A strain-wave reducer rolls a robot's forearm through this gear, which must mesh with a 68-tooth, module 2 spur gear at 110 mm centre distance; the mate's teeth are 12 mm wide and lie 20 to 32 mm ahead of the reducer's output face. The output is a 38 mm disc with six M5 threads on a 26 mm circle, its rim free for 3 mm behind the face. The forearm's axis needs 27 N·m, 70 N·m at peak, at up to 340°/s in grease, the mesh is set by shifting the whole reducer, and 1,200 gears are wanted a year.

A centre distance of 110 mm with 68 teeth of module 2 leaves 42 teeth here. At peak the tooth force is 70 / 0.068 = 1,030 N, which bends a 12 mm wide tooth with about 1,030 / (12 × 2 × 0.4) = 107 MPa. Wear matters more than strength, so the gear is 42CrMo4, quenched and tempered, with induction-hardened teeth.

It is turned from bar and hobbed. The teeth stay unground, because backlash is set by shifting the reducer. They are 14 mm wide, 1 mm over the mate at each end, so a small axial error costs no contact.

A 48 mm neck carries the teeth out from the reducer and gives the hob room to run out. Its rear end fits over the output disc for 2 mm and centres the gear. Six screws clamp a 9 mm web, their heads inside a 37 mm pocket.

The model, in CadQuery:

```python
"""J4 pinion."""

import math
import cadquery as cq

J4_WAVE_OUTPUT = 38
J4_MODULE = 2
J4_PINION_TEETH = 42
TOOTH_THINNING = 0.015
J4_FACE_WIDTH = 12
J4_PINION_LENGTH = 33
SCREW_CLEAR, SCREW_GRIP, SCREW_CIRCLE, SCREW_COUNT = 5.5, 9, 26, 6
J4_PINION_TIP = J4_MODULE * (J4_PINION_TEETH + 2)
J4_PINION_FACE = (J4_PINION_LENGTH - J4_FACE_WIDTH - 2, J4_PINION_LENGTH)


def polar(radius, angle):
    return radius * math.cos(math.radians(angle)), radius * math.sin(math.radians(angle))


def gear_outline(sketch, module, teeth, backlash=0.1, tip_over=0, arcs=1):
    """Involute spur teeth, 20 degrees, one of them on +x; each flank is so many arcs."""
    pitch, pressure = module * teeth / 2, math.radians(20)
    base, root, tip = pitch * math.cos(pressure), pitch - 1.25 * module, pitch + module + tip_over

    def half(r):
        roll = math.acos(min(base / r, 1))
        return math.degrees((math.pi * module / 2 - backlash) / (2 * pitch) + math.tan(pressure) - pressure - math.tan(roll) + roll)

    radii = [pitch + (tip - pitch if k > 0 else pitch - root) * k / arcs for k in range(-arcs, arcs + 1)]
    for k in range(teeth):
        mid = 360 * k / teeth
        rising = [polar(r, mid - half(r)) for r in radii]
        falling = [polar(r, mid + half(r)) for r in radii[::-1]]
        sketch = sketch.lineTo(*rising[0]) if k else sketch.moveTo(*rising[0])
        for i in range(arcs):
            sketch = sketch.threePointArc(rising[2 * i + 1], rising[2 * i + 2])
        sketch = sketch.lineTo(*falling[0])
        for i in range(arcs):
            sketch = sketch.threePointArc(falling[2 * i + 1], falling[2 * i + 2])
    return sketch.close()


# Turned blank, (radius, height)
pinion = (
    cq.Workplane("XZ")
    .moveTo(47 / 2, -2)
    .lineTo(48 / 2, -1.5)
    .lineTo(48 / 2, J4_PINION_FACE[0] - 1)
    .tangentArcPoint((48 / 2 + 1, J4_PINION_FACE[0]), relative=False)
    .lineTo(J4_PINION_TIP / 2, J4_PINION_FACE[0])
    .lineTo(J4_PINION_TIP / 2, J4_PINION_LENGTH)
    .lineTo(37 / 2, J4_PINION_LENGTH)
    .lineTo(37 / 2, SCREW_GRIP)
    .lineTo(16 / 2, SCREW_GRIP)
    .lineTo(16 / 2, 0)
    .lineTo(J4_WAVE_OUTPUT / 2, 0)
    .lineTo(J4_WAVE_OUTPUT / 2, -1.5)
    .lineTo((J4_WAVE_OUTPUT + 1) / 2, -2)
    .close()
    .revolve(360, (0, 0, 0), (0, 1, 0))
)

# Tooth spaces
spaces = cq.Workplane("XY", origin=(0, 0, J4_PINION_FACE[0])).circle(J4_MODULE * (J4_PINION_TEETH + 4) / 2)
spaces = gear_outline(spaces, J4_MODULE, J4_PINION_TEETH, TOOTH_THINNING, tip_over=0.01, arcs=2)
pinion = pinion.cut(spaces.extrude(J4_PINION_FACE[1] - J4_PINION_FACE[0]))

# Screw clearance holes
pinion = pinion.cut(
    cq.Workplane("XY")
    .polarArray(SCREW_CIRCLE / 2, 0, 360, SCREW_COUNT)
    .circle(SCREW_CLEAR / 2)
    .extrude(SCREW_GRIP)
)

result = pinion
```
